- This upright side wall of a robot's turret carries the gearbox that swings the arm.
- Datum: gearbox axis; x to the rear, y up; the arm moves past the inner face.
- Gearbox, outside: 42 mm face, 25 mm pilot 2 high, four M4 threads 10 deep on a 35 circle at 0, 90, 180, 270°. Motor and gearbox: 0.6 kg, 83 long; 4 N m.
- Deck at y = -110: M4 screws at x = ±25 entering 10 mm, 3 mm dowels at ±16.5, all 4 mm from the inner face.
- Rear tie plate at x = 31: M4 at y = -91 and -47, 3 mm dowels at -83 and -57.
- Front cover at x = -31: M3 at y = -89 and -40.
- Shelf outside: M3 at (±15, -33).
- M5 × 0.5 sensor at (26, -7), looking at the arm.
- The arm's screw heads pass 0.35 mm from the inner face.
- Indoors; 1,000 a year.

Deck, tie plate, front cover and shelf all screw to this wall, the first three into its edges. That sets the thickness: 8 mm leaves 2 mm of metal on each side of an M4 thread. It is 6061 plate, cut to outline by laser with 1 mm to spare on the lower and rear edges, then milled square on those two, bored, drilled and anodised. A laser's edge won't do as a seat: a slant of 0.1 mm across the 8 mm would lean the wall 1.4 mm at the gearbox axis.

The wall is 62 mm wide and runs from the deck to 25 mm above the axis, which backs the whole 42 mm gearbox face. The top corners are cut off at a slant.

The arm leaves no room for screw heads, so the gearbox is held by four countersunk M4 screws from the inner face, and 8 mm of a 16 mm screw reaches its threads. The 25 mm hole goes right through and centres the pilot.

Dowel holes in the lower and rear edges are 3.03 mm, a sliding fit on pins pressed into the neighbours. The pins set the position and the screws only clamp.

The part in FreeCAD (millimetres):

```python
"""Near cheek."""

import math
import FreeCAD as App
import Part
from FreeCAD import Vector


def polar(radius, angle):
    return (radius * math.cos(math.radians(angle)), radius * math.sin(math.radians(angle)))


def circle_of(diameter, count, start=0):
    return [polar(diameter / 2, start + k * 360 / count) for k in range(count)]


SHOULDER_Z = 145
THICK = 6
LEAD = 0.3  # lead-in chamfer
DOWEL, DOWEL_PLAY = 3, 0.03  # a dowel is pressed into one piece and slides into the other
CLEAR = {3: 3.4, 4: 4.5, 5: 5.5}
PITCH = {3: 0.5, 4: 0.7, 5: 0.8, 6: 1.0}
SINK = 2.24  # countersunk head over thread diameter, ISO 10642
M3_THREAD = 7.5
GEAR_PILOT = 25
GEAR_SCREWS = circle_of(35, 4)
SLEW_WIDTH = 12
FOOT_HIGH = 8
BASE_TOP = FOOT_HIGH + THICK
BASE_POCKET = 2
BASE_HUB_Z = BASE_TOP - BASE_POCKET
BASE_HUB_FLANGE = (48, 6.5)
BASE_HUB_STEP = (35, 0.5)
SLEW_Z = BASE_HUB_Z + BASE_HUB_FLANGE[1] + BASE_HUB_STEP[1]
DECK_SEAT = 2
DECK_Z = SLEW_Z + SLEW_WIDTH - DECK_SEAT
DECK_TOP = DECK_Z + THICK
CHEEK = 8
CHEEK_HALF = 31
CHEEK_ABOVE = 25
CHEEK_CHAMFER = (13, 19)
CHEEK_BELOW = SHOULDER_Z - DECK_TOP
CHEEK_SCREW_X, CHEEK_DOWEL_X = 25, 16.5
CHEEK_THREAD, BRIDGE_THREAD, DOWEL_DEPTH = 12, 10, 7
COVER_SCREW_Z = (56, 105)
BRIDGE_SCREW_Z = (54, 98)
BRIDGE_DOWEL_Z = (62, 88)
SENSOR_D = 5
J2_SENSOR = (26, -7)
SKIRT_TOP = 119.5
SHELF_SCREWS = [(x, -7.5) for x in (-15, 15)]
SHELF_THREAD = 5
CORNER_R = 3

# drilling directions, into the material
UP, DOWN = Vector(0, 0, 1), Vector(0, 0, -1)
LEFT, RIGHT = Vector(-1, 0, 0), Vector(1, 0, 0)
INWARD = Vector(0, 1, 0)


def seat(d, depth, place, direction):
    """A reamed or bored hole with its lead-in."""
    return [
        Part.makeCylinder(d / 2, depth, place, direction),
        Part.makeCone(d / 2 + LEAD, d / 2, LEAD, place, direction),
    ]


def countersunk(d, depth, place, direction):
    hole, head = CLEAR[d] / 2, SINK * d / 2
    return [
        Part.makeCylinder(hole, depth, place, direction),
        Part.makeCone(head, hole, head - hole, place, direction),
    ]


def tapped(d, depth, place, direction):
    """A blind thread, drilled three pitches deeper."""
    return [
        Part.makeCylinder(d / 2, depth, place, direction),
        Part.makeCylinder((d - PITCH[d]) / 2, depth + 3 * PITCH[d], place, direction),
    ]


CHEEK_SHELF_SCREWS = [(x, SKIRT_TOP + z - SHOULDER_Z) for x, z in SHELF_SCREWS]

half = [(CHEEK_HALF, -CHEEK_BELOW), (CHEEK_HALF, CHEEK_ABOVE - CHEEK_CHAMFER[1]), (CHEEK_HALF - CHEEK_CHAMFER[0], CHEEK_ABOVE)]
outline = half + [(-x, y) for x, y in reversed(half)]
points = [Vector(x, y, 0) for x, y in outline]
plate = Part.Face(Part.makePolygon(points + points[:1])).extrude(Vector(0, 0, CHEEK))
corners = [e for e in plate.Edges if abs(e.CenterOfMass.z - CHEEK / 2) < 0.01 and e.BoundBox.ZLength > CHEEK / 2 and e.CenterOfMass.y > 0]
plate = plate.makeFillet(CORNER_R, corners)

holes = seat(GEAR_PILOT, CHEEK, Vector(0, 0, CHEEK), DOWN)
for x, y in GEAR_SCREWS:
    holes += countersunk(4, CHEEK, Vector(x, y, 0), UP)
for x, y in CHEEK_SHELF_SCREWS:
    holes += tapped(3, SHELF_THREAD, Vector(x, y, CHEEK), DOWN)
holes.append(Part.makeCylinder(SENSOR_D / 2, CHEEK, Vector(*J2_SENSOR, 0)))
for x in (-CHEEK_SCREW_X, CHEEK_SCREW_X):
    holes += tapped(4, CHEEK_THREAD, Vector(x, -CHEEK_BELOW, CHEEK / 2), INWARD)
for x in (-CHEEK_DOWEL_X, CHEEK_DOWEL_X):
    holes += seat(DOWEL + DOWEL_PLAY, DOWEL_DEPTH, Vector(x, -CHEEK_BELOW, CHEEK / 2), INWARD)
for z in COVER_SCREW_Z:
    holes += tapped(3, M3_THREAD, Vector(-CHEEK_HALF, z - SHOULDER_Z, CHEEK / 2), RIGHT)
for z in BRIDGE_SCREW_Z:
    holes += tapped(4, BRIDGE_THREAD, Vector(CHEEK_HALF, z - SHOULDER_Z, CHEEK / 2), LEFT)
for z in BRIDGE_DOWEL_Z:
    holes += seat(DOWEL + DOWEL_PLAY, DOWEL_DEPTH, Vector(CHEEK_HALF, z - SHOULDER_Z, CHEEK / 2), LEFT)

for hole in holes:
    plate = plate.cut(hole)

result = plate.removeSplitter()
Part.show(result)
```
